This cross member stands amidships in the open frame of a small underwater vehicle. Measure y from the centre plane and z from the side plates' lower edge.

The plates' inner faces are at y ±138. Each has a pocket 2 mm deep and 12.3 wide, from z 135.6 to 246.4, with M5 screws at z 148 and 238. A keel at z 6 brings M5 screws at y ±36.

It carries:
- a 90 mm pressure tube, axis at z 62;
- round floats ahead and astern, on pegs 40.1 across and 5.5 long, at y ±95, z 202;
- between the two floats astern, a block of foam that lies against the rear face, y ±70, z 188 to 244;
- a thruster on two M4 screws at y 0, z 208 and 236, which pushes 24 N up or down, 50 mm ahead;
- three cable clips, on M5 screws from below near z 138, at y 105, 79 and -105.

Water and 6 mm leads must pass through. Fresh water, 150 m. 40 a year, without tooling.

Everything that this part holds meets it in one plane, so a flat piece is enough. I rout it from 12 mm HDPE sheet, which fits the pockets with 0.3 mm of play, does not corrode and weighs almost nothing in water. Stock sheet can be about 0.4 mm too thick; the two ends are then skimmed to 12 mm.

It reaches y ±140, 2 mm into each plate, so the pockets carry fore-and-aft shear. Above and below the part they leave 2.4 mm, so up and down the four side screws hold it; the thruster's 24 N is 6 N on each. The tube lies in a 90.3 mm bore inside a saddle of 56 mm radius, and an 88 mm wide foot goes down to the keel. The float pegs push into 40 mm holes; two pegs of 5.5 mm leave 1 mm between them.

Of the five windows, the lower three let water and leads through; the foam covers the upper two from astern, so they only save weight. The largest, 88 x 76, leaves a web of about 6 mm over the tube. Between the two upper windows a strip 30 mm wide stays for the thruster's screws.

M5 threads cut in HDPE would strip, so the edges have 6 mm seats, 12 deep, for brass inserts. The three for the clips open into the side windows, as the strip there is 11 mm high; the inserts are 10 long and still fit.

The part in FreeCAD (millimetres):

```python
"""Mid bulkhead. Carries the floats, the vertical thruster and the hull.

Drawn flat: x is the brief's y, to port; y is the brief's z, up; z runs forward from the rear face.
"""

import math
import FreeCAD as App
import Part
from FreeCAD import Vector


def pair(u, v):
    return [(-u, v), (u, v)]


SIDES = (1, -1)  # port, starboard
CLEAR_M4 = 4.5
FRAME_INSERT, INSERT_SEAT = (5, 6, 10), 12  # every M5 thread in HDPE and PP is a flush brass insert: thread, outside, length
HEIGHT = 250
SHEET = 12
INSIDE = 138  # centre plane to the inner face of a side plate
POCKET = 2
MEMBER_END = INSIDE + POCKET
ROW_EDGE = 12
MID_X = 150
TOP_ROW = HEIGHT - ROW_EDGE
FLOAT_Y = 95
FLOAT_Z = 202
FLOAT_HOLE = 40
MID_Z = (148, TOP_ROW)
BULKHEAD_TOP = 244
BULKHEAD_R = 7
MID_WING = 138
FLOOR_Z = ROW_EDGE - SHEET / 2  # the keel's upper face, on which the foot stands
HULL_Z = 62
SADDLE_BORE, SADDLE_R = 90.3, 56
FOOT_HALF = 44
KEEL_MID = [(MID_X, s * 36) for s in SIDES]
MOUNT = 50
MOUNT_Z = (44, 72)
DRIVE_AT = (134, 94, FLOOR_Z + SHEET + MOUNT)
LIFT_AT = (MID_X + SHEET / 2 + MOUNT, 0, 164)
CLIP_ARM = 11
WING_CLIPS = (DRIVE_AT[1] + CLIP_ARM, -DRIVE_AT[1] - CLIP_ARM, 79)


def drill(point, normal, d, depth):
    """A blind hole with its drill point, down from a place on a face."""
    bore = Part.makeCylinder(d / 2, depth + 1, point + normal, -normal)
    tip = Part.makeCone(d / 2, 0, 0.3 * d, point - normal * depth, -normal)
    return bore.fuse(tip)


def insert_seat(point, normal):
    return drill(point, normal, FRAME_INSERT[1], INSERT_SEAT)


def edge_holes(heights):
    """In both side edges of a bulkhead."""
    return [(Vector(s * MEMBER_END, z, SHEET / 2), Vector(s, 0, 0)) for s in SIDES for z in heights]


def hole(x, y, r):
    return Part.makeCylinder(r, SHEET + 2, Vector(x, y, -1))


def window(x, y, width, height, r):
    """A through opening with rounded corners, about its centre."""
    box = Part.makeBox(width, height, SHEET + 2, Vector(x - width / 2, y - height / 2, -1))
    corners = [e for e in box.Edges if e.BoundBox.ZLength > SHEET]
    return box.makeFillet(r, corners)


def on_circle(centre, r, angle):
    return centre + Vector(r * math.cos(angle), r * math.sin(angle), 0)


MID_EDGE = edge_holes(MID_Z)
MID_FOOT = [(Vector(y, FLOOR_Z, SHEET / 2), Vector(0, -1, 0)) for _, y in KEEL_MID]
FLOAT_SEATS = pair(FLOAT_Y, FLOAT_Z)
LIFT_HOLES = [(0, LIFT_AT[2] + z) for z in MOUNT_Z]
MID_CLIPS = [(Vector(y, MID_WING, SHEET / 2), Vector(0, -1, 0)) for y in WING_CLIPS]

# The fillet between the foot's side and the saddle touches both
saddle = Vector(0, HULL_Z, 0)
reach = FOOT_HALF + BULKHEAD_R
lean = -math.acos(reach / (SADDLE_R + BULKHEAD_R))
foot_round = on_circle(saddle, SADDLE_R + BULKHEAD_R, lean)
wing_round = Vector(SADDLE_R + BULKHEAD_R, MID_WING - BULKHEAD_R, 0)

# One side of the outline, from the floor up
p1 = Vector(FOOT_HALF, FLOOR_Z, 0)
p2 = Vector(FOOT_HALF, foot_round.y, 0)
p3 = on_circle(saddle, SADDLE_R, lean)
p4 = Vector(SADDLE_R, HULL_Z, 0)
p5 = Vector(SADDLE_R, MID_WING - BULKHEAD_R, 0)
p6 = Vector(SADDLE_R + BULKHEAD_R, MID_WING, 0)
p7 = Vector(MEMBER_END, MID_WING, 0)
p8 = Vector(MEMBER_END, BULKHEAD_TOP, 0)
side = [
    Part.LineSegment(p1, p2).toShape(),
    Part.Arc(p2, on_circle(foot_round, BULKHEAD_R, math.pi + lean / 2), p3).toShape(),
    Part.Arc(p3, on_circle(saddle, SADDLE_R, lean / 2), p4).toShape(),
    Part.LineSegment(p4, p5).toShape(),
    Part.Arc(p5, on_circle(wing_round, BULKHEAD_R, math.radians(135)), p6).toShape(),
    Part.LineSegment(p6, p7).toShape(),
    Part.LineSegment(p7, p8).toShape(),
]
other_side = [e.mirror(Vector(0, 0, 0), Vector(1, 0, 0)) for e in reversed(side)]
top = Part.LineSegment(p8, Vector(-p8.x, p8.y, 0)).toShape()
floor = Part.LineSegment(Vector(-p1.x, p1.y, 0), p1).toShape()
outline = Part.Wire([*side, top, *other_side, floor])
bulkhead = Part.Face(outline).extrude(Vector(0, 0, SHEET))

cuts = [window(0, 151, 88, 76, 10)]  # water and leads pass here
cuts += [window(x, y, 64, 22, BULKHEAD_R) for x, y in pair(89, 160)]
cuts += [window(x, y, 48, 32, BULKHEAD_R) for x, y in pair(39, 216)]
cuts.append(hole(0, HULL_Z, SADDLE_BORE / 2))
cuts += [hole(x, y, FLOAT_HOLE / 2) for x, y in FLOAT_SEATS]
cuts += [hole(x, y, CLEAR_M4 / 2) for x, y in LIFT_HOLES]
for cutter in cuts:
    bulkhead = bulkhead.cut(cutter)
for point, normal in MID_EDGE + MID_FOOT + MID_CLIPS:
    bulkhead = bulkhead.cut(insert_seat(point, normal))

result = bulkhead
Part.show(result)
```
